The middle section of an internal gear pump: it holds the ring gear and both oil ports. 400 a year, 280 bar at the outlet. Datum is the shaft axis and the mid-plane, seen from the motor, x right and y up.

A ring gear, 79.94 mm outside and 22 wide, turns on oil about (−6.36, −6.36), with a 4 mm side plate, notched toward the inlet, at each end. Cover spigots of 79.96 mm follow, 11.85 mm long; the covers' joint faces are 54 mm apart. Each joint has an 82 × 2 O-ring round the ring's axis, a 6 × 16 dowel at (0, 47), half in each part, and four M10 bolts at (±42, ±42).

The teeth mesh at 45°. Outlet and inlet must stay apart there. The outlet faces up at y = 62: 13 mm, M8 on 38.1 × 17.5. The inlet faces right at x = 58: 25 mm, M10 on 52.4 × 26.2. The shorter spacings run along the shaft. The shaft turns clockwise, and this must show on the left side.

Port pads, a thick middle and a rotation mark suit a casting. At this volume that means sand, and ductile iron takes pulsing pressure better than grey iron. The outside tapers 1° from a parting at mid-length, the thick middle 1.5°.

One straight 80 mm bore takes ring, side plates and both spigots, so all of them share an axis. It leaves only 8.6 mm of wall on the left of a 110 mm square. A round bulge, 124 mm across and 40 wide, raises that to at least 13 mm over the gears and carries the cast arrow.

Two pockets link bore and ports, and each ends 14° short of the mesh. The outlet pocket is 10 mm wide, which keeps the high-pressure area on the ring small. The inlet pocket is 30 mm wide and spans gear and side plates, so oil can also enter from the ends.

Joint faces, pockets, pads and threads are milled. The bore is finish-bored, since the ring runs in it with only 0.06 mm of play. O-ring seats 86 mm across and 1.5 mm deep squeeze the 2 mm cord by a quarter.

CAD program (CadQuery, mm):

```python
"""Pump body."""

from math import cos, radians, sin, tan
import cadquery as cq

LEAD_IN = 0.5  # lead-in chamfer at both ends of the bore
EDGE_BREAK = 0.5  # chamfer on cut edges that a hand meets
DRAFT, CAST_FILLET = 1.5, 2
DRILL_POINT = 140
PITCH = {3: 0.5, 4: 0.7, 5: 0.8, 6: 1, 8: 1.25, 10: 1.5, 12: 1.75, 16: 2}
CLEAR = {3: 3.4, 4: 4.5, 5: 5.5, 6: 6.6, 8: 9, 10: 11, 12: 13.5, 16: 17.5}
TAP_RUN_OUT = 3  # pitches of drilled hole under a blind thread
PUMP = 110
PUMP_BOLTS = 84
BODY_L = 54
BODY_R, BULGE_D, BULGE_L, OUTLET_Z, OUTLET_W, INLET_Y, INLET_W = 18, 124, 40, 62, 60, 58, 80
ARROW = [(-14, 1.5), (2, 1.5), (2, 6), (14, 0), (2, -6), (2, -1.5), (-14, -1.5)]
OUTLET_D, OUTLET_BOLTS, OUTLET_THREAD = 13, (38.1, 17.5), 16  # SAE J518, 1/2 inch
INLET_D, INLET_BOLTS, INLET_THREAD = 25, (52.4, 26.2), 16  # SAE J518, 1 inch
MODULE = 3
PINION_TEETH = 13
RING_TEETH = 19
MESH = 45  # the teeth meet between outlet and inlet
OFFSET = MODULE * (RING_TEETH - PINION_TEETH) / 2
RING_AT = (-OFFSET * cos(radians(MESH)), -OFFSET * sin(radians(MESH)))
RING_D = 80
POCKET_D, POCKET_OUT, POCKET_ANGLES = 60, 14, (96, -6)  # the body's pressure and suction pockets end 14 degrees each side of the mesh
POCKET_WIDTHS = (10, 30)  # the pressure pocket is narrow, so that the oil inside the ring keeps the ring seated on it; the suction pocket spans both side plates
DOWEL, DOWEL_AT, DOWEL_DEEP = (6, 16), (0, 47), 8.5
BODY_GLAND = (86, 1.5)
PX = (1, 0, 0)
PY = (0, 1, 0)


def polar(radius, angle):
    return radius * cos(radians(angle)), radius * sin(radians(angle))


def corners(width, height):
    return [(a * width / 2, b * height / 2) for a, b in ((1, 1), (-1, 1), (-1, -1), (1, -1))]


def turned(*points):
    """A round piece, from the radius and height of its outline, revolved about Z."""
    return cq.Workplane("XZ").polyline(points).close().revolve(360, (0, 0, 0), (0, 1, 0))


def drill_tip(d):
    return d / 2 / tan(radians(DRILL_POINT / 2))


def drilled(d, depth):
    """The room of a blind hole, down from z = 0."""
    return turned((0, 0), (d / 2, 0), (d / 2, -depth), (0, -depth - drill_tip(d)))


def tap_drill(d):
    return round(d - PITCH[d] + 0.01, 1)


def tapped(d, depth):
    """The room of a blind thread, down from z = 0."""
    core = tap_drill(d)
    full = depth + TAP_RUN_OUT * PITCH[d]
    return turned(
        (0, 0), (d / 2, 0), (d / 2, -depth), (core / 2, -depth), (core / 2, -full), (0, -full - drill_tip(core))
    )


THROUGH_BOLTS = corners(PUMP_BOLTS, PUMP_BOLTS)


def body_outline(stock=0):
    """The pump body's section, with its two port pads."""
    outlet, inlet = OUTLET_Z + stock, INLET_Y + stock
    return (
        cq.Sketch()
        .rect(PUMP, PUMP)
        .vertices()
        .fillet(BODY_R)
        .reset()
        .push([(0, outlet / 2)])
        .rect(OUTLET_W, outlet)
        .reset()
        .push([(inlet / 2, 0)])
        .rect(inlet, INLET_W)
        .reset()
        .clean()
        .vertices(cq.selectors.BoxSelector((-OUTLET_W / 2 - 1, PUMP / 2 - 1, -1), (OUTLET_W / 2 + 1, PUMP / 2 + 1, 1)))
        .fillet(2 * CAST_FILLET)
        .reset()
    )


def arrow():
    """The cast arrow on the bulge, which gives the sense of rotation."""
    return (
        cq.Workplane("YZ", origin=(-BULGE_D / 2 - 2, 0, 0))
        .polyline(ARROW)
        .close()
        .extrude(8)
        .intersect(cq.Workplane("XY").circle(BULGE_D / 2 + 1).extrude(BULGE_L / 2, both=True))
    )


POCKETS = [(RING_AT[0] + x, RING_AT[1] + y) for x, y in (polar(POCKET_OUT, angle) for angle in POCKET_ANGLES)]
PORT_DRILL = 30


def body_casting(length, stock):
    """The pump body's outside, parted in the middle, with stock on its port pads."""
    bulge = cq.Workplane("XY").circle(BULGE_D / 2).extrude(BULGE_L / 2, taper=DRAFT)
    return (
        cq.Workplane("XY")
        .placeSketch(body_outline(stock))
        .extrude(length / 2, taper=1)
        .union(bulge)
        .edges()
        .filter(
            lambda e: e.geomType() == "LINE"
            and abs(e.Center().z - BULGE_L / 2) < 0.1
            and min(e.Center().x, e.Center().y) < -PUMP / 2 + 2
        )
        .fillet(CAST_FILLET)
        .mirror("XY", union=True)
        .union(arrow())
    )


# port pads cut to size
body = body_casting(BODY_L, 1).intersect(
    cq.Workplane("XY").box(2 * PUMP, 2 * PUMP, 2 * BODY_L).translate((INLET_Y - PUMP, OUTLET_Z - PUMP, 0))
)
body = body.faces(">X or >Y").edges().chamfer(EDGE_BREAK)  # round both port pads

# ring bore and pockets
body = body.cut(cq.Workplane("XY").center(*RING_AT).circle(RING_D / 2).extrude(BODY_L, both=True))
for centre, width in zip(POCKETS, POCKET_WIDTHS):
    body = body.cut(cq.Workplane("XY").center(*centre).circle(POCKET_D / 2).extrude(width / 2, both=True))

# gland, lead-in and dowel hole at both ends
gland_r, gland_deep = BODY_GLAND[0] / 2, BODY_GLAND[1]
gland = turned(
    (0, 0),
    (gland_r, 0),
    (gland_r, -gland_deep),
    (RING_D / 2 + LEAD_IN, -gland_deep),
    (RING_D / 2, -gland_deep - LEAD_IN),
    (0, -gland_deep - LEAD_IN),
).translate((*RING_AT, BODY_L / 2))
dowel = drilled(DOWEL[0], DOWEL_DEEP + 1).translate((*DOWEL_AT, BODY_L / 2))
for tool in (gland, dowel):
    body = body.cut(tool).cut(tool.mirror("XY"))

body = body.cut(cq.Workplane("XY").pushPoints(THROUGH_BOLTS).circle(CLEAR[10] / 2).extrude(BODY_L, both=True))

# ports with their flange threads
for face, d, bolts, thread, depth in (
    (cq.Plane((0, OUTLET_Z, 0), PX, PY), OUTLET_D, OUTLET_BOLTS, 8, OUTLET_THREAD),
    (cq.Plane((INLET_Y, 0, 0), PY, PX), INLET_D, INLET_BOLTS, 10, INLET_THREAD),
):
    port = drilled(d, PORT_DRILL).val()
    bolt = tapped(thread, depth).val()
    body = body.cut(cq.Workplane(face).pushPoints([(0, 0)]).eachpoint(lambda loc: port.moved(loc), True))
    body = body.cut(cq.Workplane(face).pushPoints(corners(*bolts)).eachpoint(lambda loc: bolt.moved(loc), True))

result = body
```
